Stiffen a field robot's bumper, 200 a year. Measured from the middle of its front face, a steel tube 25 high, 10 deep and 1.5 in the wall runs straight to x = ±191 and then sweeps back at 16 degrees to about ±313, with 3.3 mm holes through it at x = ±226; two 25 mm square rails join its back at x = ±77.5, flush with it underneath. A post can push inward with 983 N at x = 309, which must not bend the tube. At the tube's underside and beyond x = ±161, moving track cleats come within 62 mm behind the front face.

The push acts 219 mm outside the rail, so the joint there sees 216 N m. The tube alone would reach over 700 MPa. The force lies in a horizontal plane, so a flat plate under the tube and rails is the lightest help: it works on edge.

It is laser cut from 2.5 mm S355, 550 mm long. Its front edge laps the tube's underside to the middle, which leaves a ledge for the weld. Behind the tube it is 36 mm deep at the rails, tapers to 22 at the bends and ends at x = ±275, where the tube can carry the rest. Outside the rails the worst section, near x = 226, sees 81 N m on about 340 mm³, or about 240 MPa against 355; lying on one side of the tube, the plate adds some skew bending to that.

At its deepest it ends 46 mm behind the front face, well short of the cleats. Between the rails it is cut back to save weight. Two 5.5 mm holes under the rails locate it for welding.

The part in CadQuery (millimetres):

```python
"""Bumper gusset. Its front edge laps the tube's underside as far as the middle.

y = 0 is the front face of the tube's straight part, and +y points behind it; z = 0 is the plate's underside, 15 below the middle of that face.
"""

import math
import cadquery as cq

RAIL_X = 77.5
BUMPER_BEND = 194
WING_L = 130
SWEEP = 16
CHANNEL_DEEP = 16
BACKING = 10
GUSSET_T, GUSSET_END = 2.5, 275  # a plate under each bumper tube ties its wings to the rails
GUSSET_BACK = [(40, 20), (65, 36), (90, 36), (190, 22)]  # along the bumper, and depth behind the tube
GUSSET_HOLES = [(x, BACKING + 24) for x in (-RAIL_X, RAIL_X)]  # tooling holes, under the rails
CHANNEL_BEND = BUMPER_BEND - CHANNEL_DEEP * math.tan(math.radians(SWEEP / 2))  # where the tube's front face bends; a channel 16 deep is screwed to that face
FREE = {2.5: 2.9, 3: 3.4, 4: 4.5, 5: 5.5, 6: 6.6, 8: 9, 10: 11, 14: 14.5}  # clearance holes


def tan(degrees):
    return math.tan(math.radians(degrees))


def polar(r, degrees):
    return r * math.cos(math.radians(degrees)), r * math.sin(math.radians(degrees))


WING_BACK = WING_L - (BUMPER_BEND - CHANNEL_BEND)


def backing_line():
    """Centre line of the bumper tube; its front face lies on y = 0 between the bends."""
    bend = CHANNEL_BEND - BACKING / 2 * tan(SWEEP / 2)
    x, y = polar(WING_BACK - BACKING / 2 * tan(SWEEP / 2), SWEEP)
    return [(-bend - x, BACKING / 2 + y), (-bend, BACKING / 2), (bend, BACKING / 2), (bend + x, BACKING / 2 + y)]


bend = backing_line()[2]
tip = bend[1] + (GUSSET_END - bend[0]) * tan(SWEEP)
half = [bend, (GUSSET_END, tip), (GUSSET_END, tip + BACKING), *[(x, BACKING + deep) for x, deep in GUSSET_BACK[::-1]]]
gusset = (
    cq.Workplane("XY")
    .polyline([*half, *[(-x, y) for x, y in half[::-1]]])
    .close()
    .extrude(GUSSET_T)
    .pushPoints(GUSSET_HOLES)
    .circle(FREE[5] / 2)
    .cutThruAll()
)

result = gusset
```
